We need the top plate of a humanoid's pelvis, 20 a year. The trunk turns on it and both legs pivot in it. Datum is the waist axis on the plate's underside, x to the left, y to the rear.

On top: the waist hub, four M2.5 screws on a 22 mm circle, at 45 degrees to x and y, 6 N m at stall; and a 10 mm stop post with an M3 thread at (0, -36), which catches that torque. The trunk meets the post with flat faces that run 19.5 mm beside the waist axis.

Leg pivots at (±65, 0): flanged bearings of 14 mm, flange on top, 145 N sideways. They must line up with those in a lower plate.

Below: 8 mm spacers with 5 mm spigots and M3 threads at (±66, 28) and (±66, -22). Two servos with M2.5 threads at x = ±20 and ±44, y = 17 and 34, and a 4 mm stub, 4.5 mm high, at (±32, 0). A battery strap passes 1 mm below the datum, under the post.

Nine leads, seven of them 3 mm thick, pass down about 35 mm behind the waist axis, and shift as it turns. The trousers' waistband allows 174 mm of width, and y from -63 to 59.

Everything here is a position in one plane, so a flat laser-cut plate does it: 5052, 3 mm thick, 168 x 116 mm, with 26 mm corner radii inside the waistband.

The bearings must share an axis with the lower plate's. I therefore ream the 13.99 mm seats and the 5 mm spigot holes in one jig for both plates; the spigots then line them up. The two servos, screwed to both plates close to the waist, turn the pair into a box.

At stall each waist screw carries 6 N m / (4 x 11 mm) = 136 N. The post's centre is then 19.5 + 5 = 24.5 mm beside the axis, square to the trunk's flat face, so the lever is √(36² - 24.5²) = 26.4 mm and the post carries 6 / 0.0264 = 227 N. All five screws are countersunk from below. Under the post nothing else would do, with the strap only 1 mm away.

An 8 mm hole clears each servo's stub, which is taller than the plate is thick. Behind the waist a 24 x 26 mm slot passes the leads, with room for an edge strip. Two front windows save about 20 g.

CAD program (CadQuery, mm):

```python
"""Upper pelvis plate."""

import cadquery as cq

HIP_X = 65
HEAVY = 3
CLEAR = {2: 2.4, 2.5: 2.9, 3: 3.4}  # clearance holes, by thread
SUNK_HEAD = 2.24  # ISO 10642 head, in thread diameters
SEAT_FIT = 0.01  # interference of bearings' outer rings (N7)

LARGE_CIRCLE, LARGE_SCREW = 22, 2.5  # the horn's bolt circle and its thread
SMALL_FACE_X, SMALL_FACE_Y = 12, (-17, -34)  # M2.5 holes in the front and rear faces
YAW_BEARING = (8, 14, 4)
STOP_POST_Y = -36
PELVIS_W, PELVIS_FRONT, PELVIS_REAR, PELVIS_R = 168, -60, 56, 26
SPACERS = [(x, y) for x in (66, -66) for y in (28, -22)]
SPIGOT = (5, 1.5)
GEAR_MODULE = 1.5
GEAR_TEETH = 22
YAW_SEATS = [(HIP_X, 0), (-HIP_X, 0)]
YAW_SERVO_X = HIP_X - GEAR_MODULE * GEAR_TEETH
BATTERY_Y = -37
PELVIS_SLOT = (38, 24, 26, 5)  # the leads leave the pelvis here: distance behind the waist's axis, size, corner
UNDERSIDE = cq.Plane(origin=(0, 0, 0), xDir=(-1, 0, 0), normal=(0, 0, -1))


def pad(x0, x1, y0, y1, r):
    return (
        cq.Workplane("XY")
        .center((x0 + x1) / 2, (y0 + y1) / 2)
        .rect(abs(x1 - x0), abs(y1 - y0))
        .extrude(HEAVY)
        .edges("|Z")
        .fillet(r)
    )


def cable_slot(slot):
    y, wide, deep, r = slot
    return pad(-wide / 2, wide / 2, y - deep / 2, y + deep / 2, r)


def pelvis_outline():
    return pad(-PELVIS_W / 2, PELVIS_W / 2, PELVIS_FRONT, PELVIS_REAR, PELVIS_R)


YAW_SCREWS = [(way * YAW_SERVO_X + side * SMALL_FACE_X, -y) for way in (1, -1) for y in SMALL_FACE_Y for side in (1, -1)]


def pelvis_plate():
    """What both plates share: bearing seats, the spigots' holes, the yaw servos' screws and the cable way."""
    return (
        pelvis_outline()
        .cut(cable_slot(PELVIS_SLOT))
        .faces(">Z")
        .workplane(origin=(0, 0, 0))
        .pushPoints(YAW_SEATS)
        .hole(YAW_BEARING[1] - SEAT_FIT)
        .pushPoints(SPACERS)
        .hole(SPIGOT[0])
        .pushPoints(YAW_SCREWS)
        .hole(CLEAR[2.5])
    )


def upper_plate_blank():
    """Both yaw servos are screwed to it beside the waist's hub, and make a box of the two plates."""
    plate = pelvis_plate().pushPoints([(YAW_SERVO_X, 0), (-YAW_SERVO_X, 0)]).hole(8)
    for way in (1, -1):
        plate = plate.cut(pad(way * 9, way * 58, BATTERY_Y - 17, BATTERY_Y + 9, 8))
    return plate


# countersunk screws, whose cones leave a joint no play
result = (
    upper_plate_blank()
    .copyWorkplane(cq.Workplane(UNDERSIDE))
    .polarArray(LARGE_CIRCLE / 2, 45, 360, 4)
    .cskHole(CLEAR[LARGE_SCREW], SUNK_HEAD * LARGE_SCREW, 90)
    .pushPoints([(0, STOP_POST_Y)])
    .cskHole(CLEAR[3], SUNK_HEAD * 3, 90)
)
```
